Two signal leads from the control cabinet plug into the back of a balance trainer, and their panel sockets need a holder on the rear beam. Use the beam's top as datum, with y = 0 at the plane on which the sockets' flanges bear, facing the rear.

The sockets are M12, with 18 mm flanges and nuts 18 mm across flats. They sit at x = ±12, 18 mm up, and reach 14 mm forward of the plane. The beam has two M4 threads at x = ±14, 23 mm forward. Its rear face is 3 mm behind the plane.

A moving plate passes 57 mm above the beam, and 25 mm of that must stay free for a finger. Plugging in pushes with up to 100 N. We build ten a year.

The finger gap leaves 32 mm of height, and the sockets' flanges reach up to 27 mm. An angle 31 mm high fits between the two. I laser-cut it from 2 mm DC01 and bend it once.

The upright leg carries two 12.3 mm holes. At 24 mm apart, the nuts' corners stay about 3 mm clear of each other. The width of 54 mm leaves a margin outside the flanges.

The foot runs 32 mm forward, under the sockets, so the screws at 23 mm lie beyond the sockets' ends and a key reaches them from above. It also props the bracket against the push of a plug: 100 N x 18 mm over 54 x 2²/6 = 36 mm³ is 50 MPa at the bend, so the sheet needs no rib.

The part in build123d (millimetres):

```python
"""Socket bracket."""

from build123d import *

CLEAR = {3: 3.4, 4: 4.5, 5: 5.5, 6: 6.6, 8: 9, 10: 11}  # clearance holes, ISO 273
SHEET_T, SHEET_R = 2, 2
BRACKET_W = 54
BRACKET_D = 32
BRACKET_H = 31
BRACKET_SCREWS = [(-14, -23), (14, -23)]
INLETS_X, INLET_Z, INLET_D = (-12, 12), 18, 12.3
DOWN = (Align.CENTER, Align.CENTER, Align.MAX)
CUT = Mode.SUBTRACT


def holes(plane, spots, d, depth):
    """Holes that enter at the plane and run against its normal."""
    with Locations(plane), Locations(*spots):
        Cylinder(d / 2, depth, align=DOWN, mode=CUT)


def level(z):
    return Plane.XY.offset(z)


def rounded(corners, plane=Plane.XY):
    """A face from corners (x, y) or (x, y, radius)."""
    with BuildSketch(plane) as sketch:
        Polygon(*[c[:2] for c in corners], align=None)
        for c in corners:
            if len(c) > 2:
                fillet(sketch.vertices().sort_by_distance((c[0], c[1], 0))[0], c[2])
    return sketch.sketch


def angle_section(w, h, plane):
    """Sheet bent once: its outer corner lies at the origin, its legs run along -x and +y."""
    return rounded([(0, 0, SHEET_R + SHEET_T), (0, h), (-SHEET_T, h), (-SHEET_T, SHEET_T, SHEET_R), (-w, SHEET_T), (-w, 0)], plane)


with BuildPart() as bracket:
    extrude(angle_section(BRACKET_D, BRACKET_H, Plane.YZ), BRACKET_W / 2, both=True)
    holes(level(SHEET_T), BRACKET_SCREWS, CLEAR[4], SHEET_T)
    holes(Plane.XZ.offset(SHEET_T), [(x, INLET_Z) for x in INLETS_X], INLET_D, SHEET_T)

result = bracket.part
```
